A toy robot has closed fists in a colour that contrasts with its white arms. This is the palm half of the left one, with thumb and curled fingers. Datum: the fist's centre, on the plane where palm and back of the hand meet.

- The back of the hand has a 2.8 mm hole on the centre, in a floor 2 mm thick. Behind it a 5.5 mm post of the forearm, with a 2.1 mm pilot, begins 2 mm outboard.
- The wrist goes up into the forearm. From 23 to 32 mm above the centre the room there narrows from 13 to 11 mm inboard, and from 20 to 18 mm to front and back.
- The robot's hip lies 17.8 mm inboard, and the fist must swing past it.
- A child pulls the fist outward or inward with 70 N.
- Small hands will handle it daily, and 100,000 are needed a year.

One screw on the centre can hold palm, back and forearm together, so I give the palm a tube for it. The head sits on a floor 2 mm thick, out of sight in a 5.4 mm well. If the whole 70 N pulls on that head, the floor shears round it over π x 5 x 2 = 31 mm², at 2.2 MPa.

With the screw alone, nothing but friction keeps the palm from turning. The wrist has about 3 mm of play to each side in the forearm, so a twist can turn the palm by 6° and leave a step of nearly 2 mm at the fingers. So the palm has a 4 mm peg inside the wrist, 26 mm above the centre, that reaches 3 mm into the back of the hand. I ask the designer of that piece for a 6 mm boss there, flush with the joint, with a hole 3.5 mm deep and 4.1 mm across at its floor. The play of 0.05 mm to each side then lets the palm turn on the screw by 0.1°.

If a child twists the palm with 0.4 N m, 15 N bear on the peg about 10 mm out from its wall, and bend its root at 15 x 10 / 7.5 = 20 MPa. A 3 mm peg would see 45 MPa, about all that ABS bears. The forearm hides any sink mark at the root.

The shell is ABS with 1.6 mm walls, moulded and then painted outside. Painting a separate hand is simpler than masking one on a white arm.

Four fingers, each 8.4 mm wide, curl at a radius that reaches 16 mm inboard. The thumb lies at the front and reaches 16.5, which clears the hip by 1.3 mm. The wrist narrows to 31 mm and fits the forearm with room to spare.

All sides lean toward the palm, so a plain two-part mould does it. The thumb makes the part handed.

The part in CadQuery (millimetres):

```python
"""Left palm. The origin lies on the robot's middle plane at the height of the elbow; the fist's centre is at (77.5, 0, -69.5).
+X is outboard, -Y to the front, +Z up."""

import math
import cadquery as cq

WALL = 2
CASE_WALL = 1.6
RIB_DRAFT = 0.6
SKIN_DRAFT = 1.5
CLEAR_D = 2.8
WELL_D, TUBE_D = 5.4, 8.4
FIST_X, FIST_Z, FIST_R, FINGER_W, FINGERS = 77.5, -69.5, 16, 8.4, 4
HAND = [(-74, -18, 18, 13, 3), (-56, -18, 18, 12.5, 3), (-40, -15.5, 15.5, 10, 2.8)]
THUMB = [(-78, -20.3, -7, 16.5, 2.8), (-62, -19.3, -6.5, 15.5, 2.8), (-49, -17.8, -7, 10, 2.8)]
THUMB_ENDS = ((6, 6.2, 7), (6, 5.7, 7))
PALM_PEG = (0, FIST_Z + 26, 4, 3, -9.8)  # place, diameter, tip in the back of the hand, and root within the wrist's wall
FIST_PLANE = cq.Plane.named("YZ", origin=(FIST_X, 0, 0))


def slope(degrees):
    return math.tan(math.radians(degrees))


def peg(u, v, d, tip, root):
    """A round post, or the hole that one leaves, d across at its tip and wider toward its root."""
    base, length = cq.Plane(origin=(FIST_X + tip, u, v), xDir=(0, 0.6, 0.8), normal=(root - tip, 0, 0)), abs(root - tip)
    return cq.Solid.makeCone(d / 2, d / 2 + length * slope(RIB_DRAFT), length).moved(cq.Location(base))


def section(v, u0, u1, high, n, tilt, lean, base):
    """Half an outline across v, from w = base up to high. n: 2 an ellipse, 4 nearly square. Its sides lean in by lean, for draft."""
    u, half, rise = (u0 + u1) / 2, (u1 - u0) / 2, high - base
    lean = min(lean * abs(rise), 0.5 * half)
    fine = []
    for k in range(401):
        t = k * math.pi / 400
        up = math.sin(t) ** (2 / n) if 0 < k < 400 else 0
        across = (half - lean * up) * math.copysign(abs(math.cos(t)) ** (2 / n), math.cos(t))
        fine.append(cq.Vector(u + across, v - tilt * abs(rise) * up, base + rise * up))
    run = [0]
    for a, b in zip(fine, fine[1:]):
        run.append(run[-1] + (b - a).Length)
    points = [fine[0]]
    for k in range(1, 12):
        s = run[-1] * k / 12
        i = sum(r <= s for r in run) - 1
        points.append(fine[i] + (fine[i + 1] - fine[i]) * ((s - run[i]) / (run[i + 1] - run[i])))
    points.append(fine[-1])
    ways = [cq.Vector(-lean, -way * tilt * abs(rise), way * rise).normalized() * (run[-1] / 12) for way in (1, -1)]
    curve = cq.Edge.makeSpline(points, tangents=ways, parameters=list(range(13)), scale=False)
    return cq.Wire.assembleEdges([curve, cq.Edge.makeLine(fine[-1], fine[0])])


def rounded(row, way, end, inset):
    """Rows that close an end. end: its depth, and what it takes from half the width and from the height."""
    v, u0, u1, high, n, _ = row
    depth, narrow, lower = (max(size - inset, 0.5) for size in end)
    rows = []
    for f in (0.07, 0.15, 0.25, 0.37, 0.5, 0.62, 0.73, 0.82, 0.89, 0.94, 0.975, 0.993, 1):
        du, dw = min(narrow, (u1 - u0) / 2) * (1 - f), min(lower, high) * (1 - f)
        rows.append((v + way * depth * (1 - math.sqrt(1 - f * f)), u0 + du, u1 - du, high - dw, n, -way * slope(SKIN_DRAFT) * (1 - f)))
    return rows


def even(rows, count):
    """Rows at even steps, on curves that pass through the given ones and never overshoot them."""
    steps = [math.hypot(b[0] - a[0], max(abs(q - p) for p, q in zip(a[1:4], b[1:4]))) for a, b in zip(rows, rows[1:])]
    rates = [[(q - p) / h for p, q in zip(a, b)] for a, b, h in zip(rows, rows[1:], steps)]
    slopes = [rates[0], *([2 * p * q / (p + q) if p * q > 0 else 0 for p, q in zip(a, b)] for a, b in zip(rates, rates[1:])), rates[-1]]
    out = []
    for i in range(count):
        s, k = i * sum(steps) / (count - 1), 0
        while k < len(steps) - 1 and s > steps[k]:
            s, k = s - steps[k], k + 1
        t, h = s / steps[k], steps[k]
        out.append([(1 + 2 * t) * (1 - t) ** 2 * a + t * (1 - t) ** 2 * h * p + t * t * (3 - 2 * t) * b + t * t * (t - 1) * h * q
                    for a, b, p, q in zip(rows[k], rows[k + 1], slopes[k], slopes[k + 1])])
    return out


def pairs(rows):
    """The neighbours of each row."""
    return [(rows[max(k - 1, 0)], rows[min(k + 1, len(rows) - 1)]) for k in range(len(rows))]


def body(rows, inset, base, start, end, count):
    """The palm's half of a smooth body, inset from its skin, from w = base. An end without a closure stays open."""
    rows = [(r[0], *(r[i] + way * inset * math.hypot(1, (b[i] - a[i]) / (b[0] - a[0])) for i, way in ((1, 1), (2, -1), (3, -1))), r[4], 0)
            for r, (a, b) in zip(rows, pairs(rows))]
    for way, closure in ((1, start), (-1, end)):
        first, *rest = rows[::way]
        first = (first[0] + way * (inset if closure else -inset / 2), *first[1:])
        rows = ((rounded(first, way, closure, inset) if closure else [(*first[:5], -way * slope(SKIN_DRAFT))]) + rest)[::way]
    rows = even(rows, count)
    steep = [min(math.hypot(1, max(abs(b[1] - a[1]), abs(b[2] - a[2])) / (b[0] - a[0])), 4) for a, b in pairs(rows)]
    wires = [section(v, u0, u1, -high, n, tilt, slope(SKIN_DRAFT) * s, base) for (v, u0, u1, high, n, tilt), s in zip(rows, steep)]
    return cq.Solid.makeLoft(wires).moved(cq.Location(FIST_PLANE))


def finger_roll(inset):
    """Four curled fingers side by side, turned about a line 1 behind the parting plane."""
    ends = [FINGER_W * (k - FINGERS / 2) for k in range(FINGERS + 1)]
    r = FIST_R + 1 - inset
    crease, first, last = r - 1.5, ends[0] + inset, ends[-1] - inset
    ends = [first, *ends[1:-1], last]
    profile = cq.Workplane("XY", origin=(FIST_X + 1, 0, FIST_Z)).moveTo(0, first - 0.6).lineTo(crease - 2.5, first)
    for a, b in zip(ends, ends[1:]):
        middle = (a + b) / 2 + 0.6 * ((a == first) - (b == last))
        profile = profile.threePointArc((r, middle), (crease - 2.5 * (b == last), b))
    return profile.lineTo(0, last + 0.6).close().revolve(360, (0, 0), (0, 1))


def fist_skin(inset):
    """Hand, curled fingers and thumb, up to the parting plane; the room within runs a little past it."""
    past = 1 + (inset > 0.5)
    beyond = cq.Workplane(FIST_PLANE).workplane(offset=0.5 * (inset > 0.5)).rect(1000, 1000).extrude(200)
    return (
        finger_roll(inset)
        .add(body(HAND, inset, past, (6, 6, 6), None, 16))
        .add(body(THUMB, inset, past + 0.5, *THUMB_ENDS, 20))
        .combine()
        .cut(beyond)
    )


# the room less the tube that stands in it
room = fist_skin(CASE_WALL).cut(cq.Workplane(obj=peg(0, FIST_Z, TUBE_D + 0.3, 0, -40)))

# in the palm, for the screw's head
fist_well = peg(0, FIST_Z, WELL_D, -WALL, -40)
screw_hole = cq.Workplane(FIST_PLANE).center(0, FIST_Z).circle(CLEAR_D / 2).extrude(3, both=True)

# the palm has the peg that keeps it from turning on its screw
result = (
    fist_skin(0)
    .cut(room)
    .union(cq.Workplane(obj=peg(*PALM_PEG)))
    .cut(cq.Workplane(obj=fist_well))
    .cut(screw_hole)
)
```
